This pad cushions a metal plate that is drawn against it with 529 N, up to some 0.27 J a stroke. It is pushed into a steel recess 7.8 mm in diameter and 2 mm deep, which widens to 8.5 mm between 0.1 and 1.4 mm above its floor, and must stay there without glue. The plate stops 3.6 mm above that floor, and its flat surface begins 3.4 mm to one side of the pad's axis, where a channel's rounded edge ends. It works at -10 to 60 °C beside greased parts; 5,000 are used a year.

Held only by its shape, the pad needs a barb that can squeeze through the 7.8 mm mouth and open behind it. I mould it in TPU of 95 Shore A. The barb is 8.5 mm wide, from 0.6 to 1.3 mm above the foot, with a taper below it to start it into the recess. It is compressed by 0.35 mm on each side on the way in.

Above the barb the pad is a plain 7.8 mm cylinder up to 3.6 mm, so 1.6 mm stands out. The top edge has a 0.5 mm radius. That leaves a flat 6.8 mm across, which at first touch reaches just to the end of the plate's flat. Squeezed to half of its free height, the pad spreads to some 11 mm across and so over the channel's rounded edge.

On that flat 529 N gives 14.6 MPa, which is high for an elastomer. I estimate that 0.27 J takes half of the free height; that, the wear at the channel's edge and the set after long use are still to be tested.

The part in build123d (millimetres):

```python
"""Stop pad."""

from build123d import *

EDGE = 0.3  # the foot's diameter is this much under the pad's
PAD_D, PAD_PROUD, PAD_R = 7.8, 1.6, 0.5  # polyurethane of 95 Shore A
PAD_SUNK, BARB_D, BARB_FROM, BARB_TO = 2, 8.5, 0.6, 1.3  # the pad's barb, from its foot


def half_section(points):
    """Half the section of a round piece, from its (diameter, z) corners."""
    with BuildSketch(Plane.XZ) as section:
        with BuildLine():
            Polyline([(d / 2, z) for d, z in points], close=True)
        make_face()
    return section.sketch


def rim(part, d, z):
    """The round edge of diameter d at height z."""
    return min(part.edges().filter_by(GeomType.CIRCLE), key=lambda e: abs(2 * e.radius - d) + abs(e.arc_center.Z - z))


with BuildPart() as pad:
    top = PAD_SUNK + PAD_PROUD
    revolve(half_section([(0, 0), (PAD_D - EDGE, 0), (BARB_D, BARB_FROM), (BARB_D, BARB_TO), (PAD_D, BARB_TO), (PAD_D, top), (0, top)]), Axis.Z)
    fillet(rim(pad, PAD_D, top), PAD_R)

result = pad.part
```
